The user pulls a wiping cloth over this ring and snaps it to a driven wheel by hand, at any angle, then peels it off for washing. z is measured from the glass.

- Wheel: a sealing face rising outward at 2° from z 14.6 at radius 50.8, out to radius 53. Six latches hang from it at equal angles, 5.2 mm wide, 1 mm thick, outer face at radius 50.1, pointed at their lower end, z 4.4. Their barbs reach radius 50.9, with 35° ramps that start at z 6.84.
- Cloth: 4 mm thick under the ring, a stretchy pocket 140 mm across inside. Its hem folds over the ring's edge and down to z 7.5 between radius 55 and 59.

It passes 1.65 N m to the cloth and presses it with about 32 N. It gets wet and is washed. 100,000 a year.

"At any angle" settles the inside. I put 36 keys round the bore, so a latch fits between any two, and six latches always line up. The keys are pointed like the latches and turn the ring into place as it is pushed on. Each latch carries only 1.65 / 0.05 / 6 = 5.5 N.

Below the keys the bore widens in a 35° ramp. The barbs catch there, and slide off again when the ring is peeled away. The top of the collar is a matching 2° cone, which the suction pulls shut.

The floor is a 1.8 mm plate from radius 51 to 71.5, so it presses the cloth near its rim. A raised outer edge keeps the hem on, and 24 ribs stiffen the plate under it. Short ridges, 0.6 mm high, bite into the cloth, which would slip on smooth plastic.

Polypropylene bends, and stands washing. Keys and catch draw from opposite sides, so the mould needs no slides.

The part in FreeCAD (millimetres):

```python
"""Cloth ring."""

import math

import FreeCAD as App
import Part
from FreeCAD import Vector

WALL = 2
RIB_DRAFT = 0.6
ROOT_R = WALL / 4


def slope(angle):
    return math.tan(math.radians(angle))


PAD_R, PAD_H, CLOTH_T, CLOTH_EDGE = 74, 15, 4, 7
HEM_Z = 7.5
CLOTH_GRIP = 1.5
WHEEL_R = 53
RING_R = 50.3
RING_LEDGE_Z = CLOTH_T + 1.8
SEAT_Z = 14.6
SEAT_CONE = 2
LATCH_BARB = 0.6
LATCH_RAMP = 35
CATCH_Z = 7
SEAT_R = RING_R + ROOT_R
KEYS, KEY_L, KEY_T, KEY_Z = 36, 2, 2.8, 14
POINT_ANGLE, POINT_LAND = 35, 0.3  # keys and latches are pointed, and turn the ring into place as it is pushed on
RING_RIBS, RIDGE_L, RIDGE_H = 24, 9, 0.6


def blade(length, width, root, tip, draft=RIB_DRAFT):
    """A rib or a core blade along z with these sizes at its tip."""
    grow = 2 * abs(tip - root) * slope(draft)
    wires = []
    for l, w, z in [(length + grow, width + grow, root), (length, width, tip)]:
        corners = [(-l / 2, -w / 2), (l / 2, -w / 2), (l / 2, w / 2), (-l / 2, w / 2), (-l / 2, -w / 2)]
        wires.append(Part.makePolygon([Vector(x, y, z) for x, y in corners]))
    return Part.makeLoft(wires, True, True)


def pointed(length, width, root, tip):
    """A key or latch along z that ends in a ridge along x."""
    shoulder = tip + math.copysign((width - POINT_LAND) / 2 / slope(POINT_ANGLE), root - tip)
    side = [(width / 2 + abs(shoulder - root) * slope(RIB_DRAFT), root), (width / 2, shoulder), (POINT_LAND / 2, tip)]
    points = side + [(-y, z) for y, z in reversed(side)] + side[:1]
    profile = Part.makePolygon([Vector(-length / 2, y, z) for y, z in points])
    return Part.Face(profile).extrude(Vector(length, 0, 0))


def polar(shape, radius, count):
    """Copies of a shape around z, the first half a step from the x axis."""
    moved = shape.translated(Vector(radius, 0, 0))
    return [moved.rotated(Vector(0, 0, 0), Vector(0, 0, 1), (i + 0.5) * 360 / count) for i in range(count)]


def seat_z(r):
    """The flat cone on which wheel and ring seal; the vacuum presses it shut."""
    return SEAT_Z + (r - SEAT_R) * slope(SEAT_CONE)


def ramp_z(r):
    """The ring's catch, a ramp that lets go when the ring is peeled off."""
    return CATCH_Z - (r - RING_R) * slope(LATCH_RAMP)


outer, rim_z, corner = PAD_R - CLOTH_T + CLOTH_GRIP, PAD_H - CLOTH_T, CLOTH_EDGE - CLOTH_T
relief, mouth, collar = RING_R + LATCH_BARB + 0.4, RING_R + 0.7, WHEEL_R - 0.4

# a latch fits between any two
core = Part.makeCone(RING_R - KEY_L, RING_R - KEY_L + (KEY_Z - CATCH_Z) * slope(RIB_DRAFT),
                     KEY_Z - CATCH_Z, Vector(0, 0, CATCH_Z))
keys = [key.cut(core) for key in polar(pointed(KEY_L + 1.4, KEY_T, CATCH_Z, KEY_Z), RING_R - KEY_L / 2, KEYS)]

# the rounded lower corner is tangent to the bottom and to the slightly leaning outer side
lean = math.atan2(0.1, rim_z - corner - CLOTH_T)
centre_r = outer - 0.1 + corner * math.tan(lean) - corner / math.cos(lean)
centre_z = CLOTH_T + corner


def on_corner(angle):
    return Vector(centre_r + corner * math.cos(angle), 0, centre_z + corner * math.sin(angle))


arc_start, arc_mid, arc_end = [on_corner(a) for a in (-math.pi / 2, -(math.pi / 2 + lean) / 2, -lean)]
section = [(outer, rim_z - corner), (outer - 1.2, rim_z - 0.8), (outer - 2.2, rim_z - 0.8), (outer - 2.4, RING_LEDGE_Z),
           (collar + 0.2, RING_LEDGE_Z), (collar, seat_z(collar)), (mouth, seat_z(mouth)), (RING_R + 0.12, SEAT_Z - 1),
           (RING_R, CATCH_Z), (relief, ramp_z(relief)), (relief + 0.1, CLOTH_T)]
sides = Part.makePolygon([arc_end] + [Vector(r, 0, z) for r, z in section] + [arc_start])
profile = Part.Wire([Part.Arc(arc_start, arc_mid, arc_end).toShape()] + sides.Edges)
ring = Part.Face(profile).revolve(Vector(0, 0, 0), Vector(0, 0, 1), 360)

rib_r = (collar + outer) / 2 - 1
ribs = polar(blade(outer - collar - 1, 1, RING_LEDGE_Z, HEM_Z - 0.2), rib_r, RING_RIBS)
ridges = polar(blade(RIDGE_L, 0.8, CLOTH_T, CLOTH_T - RIDGE_H, 20), rib_r, RING_RIBS)  # bites into the cloth, which would slip on smooth PP

result = ring.multiFuse(ribs + ridges + keys).removeSplitter()
Part.show(result)
```
